- Closes the housing of a high chair's height lock, on the side facing the seat.
- Datum: lock pin axis and the housing's rim.
- Housing: outside radius 26.7 mm at the rim, with two bosses for 3.5 mm screws, 41 apart.
- Spring: 11 mm outside, 32 long when locked. Its far end bears on the pin's collar, 25 inside the rim, with 10 to 16 N.
- Pin: its 6 mm tail ends 10 outside the rim when locked and moves 6 further out.
- Release button: inside the housing it rises to within 11 of the pin's axis.
- Needed: 80,000 a year.
- Spilled food and wiping; a child's hand can reach it.

The spring needs 32 mm, and only 25 of that lies inside the housing, so the cap is a cup whose floor is 7 mm beyond the rim. With a 3 mm floor it is 10 mm deep, and the locked pin's tail ends flush with its outside.

A 6.5 mm hole in the floor guides the tail, so the pin is held near both ends. A tube with an 11.8 mm bore rises 16 mm from the floor and keeps the spring straight. Its outside radius of about 8 mm leaves 3 mm to the risen button.

The cap's 26 mm radius stays just inside the housing's edge, and its outer edge is rounded by 2.5 mm. The screw heads sit in recesses over 3 mm of material.

It is moulded in PA6-GF30. Every feature lies along the pin's axis, so the mould needs no slides.

The part in FreeCAD (millimetres):

```python
"""Slider cap."""

import math

import FreeCAD as App
import Part
from FreeCAD import Vector

DRAFT = 0.6
WALL = 3
SMALL_HOLE = 3.8
SPRING_D = 11
PIN_HOLE = 6.5
BOSS_R = 27
CAP_DEEP = 10
CAP_SCREW = 20.5


def drafted(radius, amount, x=0, z=0, angle=DRAFT):
    """A round prism along Z with draft: it narrows away from z, or widens if angle < 0."""
    height = abs(amount)
    end_radius = radius - height * math.tan(math.radians(angle))
    return Part.makeCone(
        radius, end_radius, height, Vector(x, 0, z), Vector(0, 0, amount / height)
    )


screws = [(-CAP_SCREW, 0), (CAP_SCREW, 0)]

cap = drafted(BOSS_R - 1, -CAP_DEEP)
bottom = min(cap.Faces, key=lambda face: face.CenterOfMass.z)
cap = cap.makeFillet(2.5, bottom.Edges)

pocket = drafted(BOSS_R - 1 - WALL, WALL - CAP_DEEP)
for x, _ in screws:
    pocket = pocket.cut(drafted(5.8, WALL - CAP_DEEP, x=x, angle=-DRAFT))
cap = cap.cut(pocket)

# guides the spring
guide = drafted(SPRING_D / 2 + 2.6, 16, z=WALL - CAP_DEEP).cut(
    drafted(SPRING_D / 2 + 0.4, 16, z=WALL - CAP_DEEP, angle=-DRAFT)
)
cap = cap.fuse(guide).removeSplitter()

for x, y in screws:
    cap = cap.cut(drafted(3.7, CAP_DEEP - WALL, x=x, z=-CAP_DEEP))
    cap = cap.cut(Part.makeCylinder(SMALL_HOLE / 2, CAP_DEEP, Vector(x, y, -CAP_DEEP)))
cap = cap.cut(
    Part.makeCylinder(PIN_HOLE / 2, CAP_DEEP, Vector(0, 0, -CAP_DEEP))
)  # guides the pin's tail

result = cap.removeSplitter()
Part.show(result)
```
